- Moving rear part of a small aircraft's fin; it steers in yaw at up to 80 km/h.
- Datum: top of the hinge line; u down along it, v aft and square to it, in mm.
- The fin ahead is about 16 thick at the hinge line's top and 20 at its lower end. It is bevelled by 13.5° for a throw of 25° each way. Fixed foam begins again at u = 159.5.
- The fin's outline carries on to a trailing edge at about v = 38.
- Hinge points: at u = 25 and 136, round legs 3.2 in diameter reaching to v = 13.
- Horn on the right side: glued plate 18 x 14, from v = 4 to 18 at u = 114. The plate is 1.5 thick. Its pin stands 13 from the plate's glued face, and the servo's arm is 17 long.
- Hinge moment: about 0.05 N m.
- Quantity: 3,000 a year.

A control surface this far aft should weigh next to nothing, and 0.05 N m doesn't strain a piece up to 20 mm thick. Steam-moulded EPO bead foam is enough, parted on the centre plane.

The rudder is 158 mm long, which leaves 1.5 mm to the fixed foam below. Its front face has a 13.5° bevel on each side and stands 0.4 mm behind the hinge axis. Together with the fin's bevel it can turn 27°.

The horn's seat is a flat cut 4.9 mm from the centre plane. That puts the pin 17.9 mm from the axis, close to the arm's 17 mm, so rudder and servo turn by nearly the same angle. The pushrod carries 0.05 / 0.018 = 3 N.

The trailing edge thickens from 3 mm at the top to about 6 mm below. The hinge holes are drilled after moulding, since they run across the mould's opening direction.

CAD program (CadQuery, mm):

```python
"""Rudder, in the aircraft's coordinates: x to the left, y aft, z up.

The brief's datum lies at y = 950, z = 293. From there u runs down and 14.5 degrees forward, and v aft and square to it; they are x and y in RUDDER_FRAME.
"""

import math
import cadquery as cq

GLUE = 0.05  # bond line
GATE_ROOM = 0.6
EDGE = 3
TAIL_SECTION = [(1, 0), (0.85, 0.38), (0.7, 0.69), (0.5, 0.94), (0.3, 1), (0.15, 0.9), (0.06, 0.66), (0.015, 0.35)]
FIN = [(104, 770, 938, 26, 6.5), (128, 799, 947, 26, 6.5), (160, 816, 956, 25, 5), (225, 843, 972, 23, EDGE), (294, 870, 988, 20, EDGE)]
RUDDER_TOP, RUDDER_SWEEP, RUDDER_L, RUDDER_THROW = (950, 293), 14.5, 158, 25  # (y, z) of the hinge line's top
RUDDER_HINGES, RUDDER_HORN = (25, 136), 114  # down the hinge line
RUDDER_SEAT = 4.9
HORN_PLATE = (18, 4, 18, 1.5)
HINGE_D, HINGE_LEG, HINGE_GAP = 3.2, 13, 0.4  # 1/8 inch hinge points
RUDDER_FRAME = (
    cq.Location((0, *RUDDER_TOP))
    * cq.Location((0, 0, 0), (1, 0, 0), -RUDDER_SWEEP)
    * cq.Location((0, 0, 0), (0, 1, 0), 90)
)


def faired(rows, count):
    """Rows at even steps, on curves that pass through the given ones and never overshoot them."""
    steps = [math.hypot(b[0] - a[0], max(abs(v - u) for u, v in zip(a[1:4], b[1:4]))) for a, b in zip(rows, rows[1:])]
    rates = [[(v - u) / h for u, v in zip(a, b)] for a, b, h in zip(rows, rows[1:], steps)]
    slopes = [rates[0], *([2 * p * q / (p + q) if p * q > 0 else 0 for p, q in zip(a, b)] for a, b in zip(rates, rates[1:])), rates[-1]]
    out = []
    for i in range(count):
        s, k = i * sum(steps) / (count - 1), 0
        while k < len(steps) - 1 and s > steps[k]:
            s, k = s - steps[k], k + 1
        t, h = s / steps[k], steps[k]
        out.append([(1 + 2 * t) * (1 - t) ** 2 * a + t * (1 - t) ** 2 * h * p + t * t * (3 - 2 * t) * b + t * t * (t - 1) * h * q for a, b, p, q in zip(rows[k], rows[k + 1], slopes[k], slopes[k + 1])])
    return out


def tail_foil(station, front, back, thick, edge=EDGE):
    """The symmetric tail section; the chord lies along y and the span along z."""
    side = [(front + f * (back - front), (h * (thick - 0.3 * edge) + f * edge) / 2) for f, h in TAIL_SECTION]
    points = [cq.Vector(-v, u, station) for u, v in [*side, (front, 0), *((u, -v) for u, v in reversed(side))]]
    knots = [-math.sqrt(f) for f, _ in TAIL_SECTION] + [0] + [math.sqrt(f) for f, _ in reversed(TAIL_SECTION)]
    return cq.Wire.assembleEdges([cq.Edge.makeSpline(points, parameters=knots), cq.Edge.makeLine(points[-1], points[0])])


def fin_blade():
    return cq.Workplane(obj=cq.Solid.makeLoft([tail_foil(*row) for row in faired(FIN, 9)]))


def behind_hinge():
    """All that lies behind the bevel of the moving surface, in the hinge line's frame."""
    bevel = 40 * math.tan(math.radians(RUDDER_THROW / 2 + 1))
    outline = [(HINGE_GAP, 0), (HINGE_GAP + bevel, 40), (90, 40), (90, -40), (HINGE_GAP + bevel, -40)]
    return cq.Workplane("YZ").polyline(outline).close().extrude(RUDDER_L)


def hinge_holes():
    """Each hinge point's leg lies along y in the moving surface."""
    return (
        cq.Workplane("XZ", origin=(0, -1, 0))
        .pushPoints([(x, 0) for x in RUDDER_HINGES])
        .circle(HINGE_D / 2 + GLUE)
        .extrude(-(HINGE_LEG + 2))
    )


def horn_seat():
    width, _, end, _ = HORN_PLATE
    return (
        cq.Workplane("XY")
        .box(width + 0.4, end + GATE_ROOM + 3, 20 - RUDDER_SEAT, centered=(True, False, False))
        .translate((RUDDER_HORN, -3, -20))
    )


surface = behind_hinge().cut(horn_seat()).cut(hinge_holes())

result = fin_blade().intersect(cq.Workplane(obj=surface.val().moved(RUDDER_FRAME)))
```
